This cover closes the tank's drive end and carries the pumping unit. Places are (across, up) from the shaft's axis, with across to the right as seen from the tank; depths run outward from the first stage's end.

- Tank wall: 240 wide, bottom at -130. Its opening is 172 wide, from -107 to 100, notched to 94 at height -10. M10 bolts: (0, 114), (±97, 114), (±97, 8), (±67, -86). Guide pins, 8 mm: (±99, 60).
- Stator: bore 140 about (0, -10); M10 bolts (±65, 58), (0, -93); 6 mm pins (±74, 24); oil port (-40, 66). Its rotor is 120 mm across, on the shaft's axis, with a 45 mm recess in its end.
- Shaft: 6206 bearing, 62 x 16; inner seal 40 x 6; outer seal carrier on four M6 screws, 78 circle.

Belts at depth 114 pull about 670 N, three times 29 N m / 0.13 m. The stage is under vacuum. Tank oil, below 80 °C, must flood the bearing and reach the rotor. Two M8 eye bolts, one in the cover's top edge and one in the stator, lift the unit. Nobody sets clearances by hand. 600 yearly.

Bearing seat and stator face belong in one piece, so that machining sets the shaft square and no fitter has to. Plate, hub and shaped outline suit a sand casting in grey iron, machined where it fits or seals.

The plate is 222 mm wide and laps the opening by 25 mm a side, enough for the bolts and a gasket. Its 19 mm thickness hides two drilled oilways, 8.5 mm wide, with 5 mm of iron on each side. The low one starts at the notch and floods the bearing; the high one lets air and warm oil out. A groove 2 mm deep in the ground face leads oil to the rotor.

The 53 mm hub puts the bearing's middle 57 mm from the belts; within the plate it would be about 105 mm. The hub tapers from 100 to 96 mm to leave the mould, and its wall holds the M6 threads.

The stator's pin holes are 6 mm and exact. Those for the guide pins are 8.5 mm, so the overhung unit cannot wedge. Two M10 threads take forcing screws.

CAD program (CadQuery, mm):

```python
"""Drive cover. Its ground face, at z = 0, closes the first stage; the brief's depths run toward -z."""

import math
import cadquery as cq

PITCH = {4: 0.7, 5: 0.8, 6: 1, 8: 1.25, 10: 1.5, 12: 1.75}
CORE = {4: 3.3, 5: 4.2, 6: 5, 8: 6.8, 10: 8.5, 12: 10.2}  # tap drills
CLEAR = {4: 4.5, 5: 5.5, 6: 6.6, 8: 9, 10: 11}
RING_SEAT_D = 16
RING_SEAT_H = 1.2
DRILL_POINT = 118
DRAFT = 1
TANK_L = 270
DRIVE_WALL = 10
OFFSET = 10
STATOR_TOP = 85
COVER_GASKET, COVER_T = 1, 19
COVER_R, COVER_TOP, COVER_CORNER, COVER_EDGE = 111, 129, 4, 1.5
HUB_D, HUB_L, HUB_DRAFT = 100, 53, 2
STAGE_1_X = -TANK_L / 2 - COVER_GASKET
COVER_X = STAGE_1_X - COVER_T
HUB_X = COVER_X - HUB_L
COVER_BOLTS = [(0, 114), *[(side * y, z) for y, z in ((97, 114), (97, 8), (67, -86)) for side in (-1, 1)]]
TIE_BOLTS = [(-65, 58), (65, 58), (0, -93)]
DOWELS, DOWEL_D, DOWEL_L = [(-74, 24), (74, 24)], 6, 16
DOWEL_ROOM = DOWEL_L / 2 + 1
WALL_DOWELS = [(-99, 60), (99, 60)]
WALL_DOWEL_L = 24
WALL_DOWEL_ROOM, WALL_DOWEL_HOLE = WALL_DOWEL_L - DRIVE_WALL, 8.5  # wide, so that the overhung unit cannot wedge
FORCING_HOLES = [(48, 114), (40, -102)]  # two of the cover's bolts, screwed in here, push it off its gasket
OPENING_TOP = 100
COVER_EYE_Y = -16
EYE_THREAD = 15
OILWAY_D, OILWAY_IN, OILWAY_OUT, OILWAY_PLUG = 5, (89, -OFFSET), (22, -OFFSET), 12
OILWAY_L = COVER_R - OILWAY_OUT[0] + 2
RETURN_IN = (14, 20)  # a second way, from the top of the oil room to the tank, lets out air and warm oil
RETURN_OUT, RETURN_L = (RETURN_IN[0], (STATOR_TOP + OPENING_TOP) / 2), COVER_TOP - RETURN_IN[1] + 2
FEED_PORT = (-40, 66)
FEED_PORT_D = 5
FEED_WAY, FEED_DEEP = [FEED_PORT, (0, FEED_PORT[1]), (6, 14)], 2  # its groove in the cover's face crosses the rotor's rim at the sealing line
DRIVE_BEARING = (30, 40.2, 62, 16)
CARRIER_SPIGOT = 7
CARRIER_PCD = 78
OIL_ROOM_D, OIL_ROOM_L = 54, 10
CARRIER_THREAD = 12
INNER_SEAL_OD = 40
INNER_SEAL_W = 6
INNER_SEAL_SEAT = INNER_SEAL_W + 0.5
DRIVE_SEAT = CARRIER_SPIGOT + DRIVE_BEARING[3]
BEARING_X = HUB_X + CARRIER_SPIGOT
COLLAR_X = BEARING_X + DRIVE_BEARING[3]
INNER_SEAL_X = COLLAR_X + OIL_ROOM_L + INNER_SEAL_SEAT  # its back


def polar(r, angle, centre=(0, 0)):
    return (centre[0] + r * math.cos(math.radians(angle)), centre[1] + r * math.sin(math.radians(angle)))


def bolt_circle(pcd, count, start, centre=(0, 0)):
    return [polar(pcd / 2, start + 360 * k / count, centre) for k in range(count)]


def turned(points):
    """A piece turned about z from its (radius, z) corners."""
    return cq.Workplane("XZ").polyline(points).close().revolve(360, (0, 0, 0), (0, 1, 0))


def face_up(z):
    return cq.Plane((0, 0, z), (1, 0, 0), (0, 0, 1))


def drill(plane, places, d, depth):
    """Holes into the face at plane; a negative depth goes in from underneath."""
    return cq.Workplane(plane).pushPoints(places).circle(d / 2).extrude(-depth)


def blind(plane, places, d, depth):
    """Holes that end in the drill's point."""
    tip = depth + math.copysign(d / 2 / math.tan(math.radians(DRILL_POINT / 2)), depth)
    hole = turned([(0, 0), (d / 2, 0), (d / 2, -depth), (0, -tip)]).val()
    return cq.Workplane(plane).pushPoints(places).eachpoint(lambda loc: hole.moved(loc), True)


def tap(plane, places, size, depth):
    """Blind tapped holes, drilled three pitches deeper."""
    core = blind(plane, places, CORE[size], depth + math.copysign(3 * PITCH[size], depth))
    return drill(plane, places, size, depth).union(core)


def lead_in(d, mouth, way, size=0.5):
    """Corners of a bore's chamfered mouth, from the face inward."""
    return [(d / 2 + size, mouth), (d / 2, mouth + way * size)]


OILWAY_EDGE = cq.Plane((COVER_R, OILWAY_IN[1], -COVER_T / 2), (0, 1, 0), (1, 0, 0))
RETURN_EDGE = cq.Plane((RETURN_IN[0], COVER_TOP, -COVER_T / 2), (1, 0, 0), (0, 1, 0))
COVER_EYE = cq.Plane((COVER_EYE_Y, COVER_TOP, -COVER_T / 2), (1, 0, 0), (0, 1, 0))


def carrier_screws():
    return bolt_circle(CARRIER_PCD, 4, 45)


def cover_outline():
    """Round below about the stator's bore, square above."""
    return (
        cq.Workplane("XY")
        .moveTo(-COVER_R, -OFFSET)
        .threePointArc((0, -OFFSET - COVER_R), (COVER_R, -OFFSET))
        .lineTo(COVER_R, COVER_TOP - COVER_CORNER)
        .tangentArcPoint((-COVER_CORNER, COVER_CORNER))
        .lineTo(-COVER_R + COVER_CORNER, COVER_TOP)
        .tangentArcPoint((-COVER_CORNER, -COVER_CORNER))
        .close()
    )


def hub_skin():
    """Corners of the drive cover's hub, from its end to the flange."""
    end, r = -COVER_T - HUB_L, HUB_D / 2 - HUB_DRAFT
    return [(r - 1, end), (r, end + 1), (HUB_D / 2, -COVER_T), (HUB_D / 2 + 8, -COVER_T)]


def hub_bore():
    """Corners of the bearing's seat (H7), the oil room, the inner seal's seat (H8) and the shaft's passage."""
    end, room, neck = -COVER_T - HUB_L, OIL_ROOM_D / 2, DRIVE_BEARING[0] / 2
    seat, floor, back = end + DRIVE_SEAT, end + DRIVE_SEAT + OIL_ROOM_L, INNER_SEAL_X - STAGE_1_X
    return [*lead_in(DRIVE_BEARING[2], end, 1, 1), (DRIVE_BEARING[2] / 2, seat), (room, seat), (room, floor),
            *lead_in(INNER_SEAL_OD, floor, 1), (INNER_SEAL_OD / 2, back), (neck, back), (neck, 0)]


def feed_grooves():
    """They lead oil from the stator's oil port past the first rotor's face and the vanes' ends to its recess, and so under the vanes."""
    grooves = []
    for (x0, y0), (x1, y1) in zip(FEED_WAY, FEED_WAY[1:]):
        length, angle = math.hypot(x1 - x0, y1 - y0), math.degrees(math.atan2(y1 - y0, x1 - x0))
        grooves.append(
            cq.Workplane("XY")
            .center((x0 + x1) / 2, (y0 + y1) / 2)
            .slot2D(length + FEED_PORT_D, FEED_PORT_D, angle)
            .extrude(-FEED_DEEP)
        )
    return grooves


end = -COVER_T - HUB_L
ground = face_up(0)

hub = (
    turned([*hub_skin(), (HUB_D / 2 + 8, 0), *hub_bore()[::-1]])
    .edges(cq.selectors.RadiusNthSelector(-2))  # the hub's root, next in size to the flange
    .fillet(5)
)

cover = (
    cover_outline()
    .extrude(-COVER_T, taper=DRAFT)
    .faces("<Z")
    .edges()
    .fillet(COVER_EDGE)
    .cut(drill(ground, [(0, 0)], HUB_D, COVER_T))
    .union(hub)
    .cut(tap(face_up(end), carrier_screws(), 6, -CARRIER_THREAD))
    .cut(drill(ground, COVER_BOLTS + TIE_BOLTS, CLEAR[10], COVER_T))
    .cut(drill(ground, TIE_BOLTS, RING_SEAT_D, RING_SEAT_H))  # O-rings keep the outside air from the stator's joint
    .cut(blind(ground, WALL_DOWELS, WALL_DOWEL_HOLE, WALL_DOWEL_ROOM))
    .cut(drill(ground, FORCING_HOLES, 10, COVER_T))
    .cut(tap(COVER_EYE, [(0, 0)], 8, EYE_THREAD))
    .cut(blind(ground, DOWELS, DOWEL_D, DOWEL_ROOM))
    .cut(drill(ground, [OILWAY_IN, RETURN_OUT], OILWAY_D, COVER_T / 2))  # oil from the tank floods bearing and seals, and rises back to it
)
for edge, length in ((OILWAY_EDGE, OILWAY_L), (RETURN_EDGE, RETURN_L)):
    cover = cover.cut(blind(edge, [(0, 0)], CORE[10], length))
    cover = cover.cut(drill(edge, [(0, 0)], 10, OILWAY_PLUG))
cover = cover.cut(drill(face_up(end), [OILWAY_OUT, RETURN_IN], OILWAY_D, end + COVER_T / 2))
for groove in feed_grooves():
    cover = cover.cut(groove)

result = cover
```
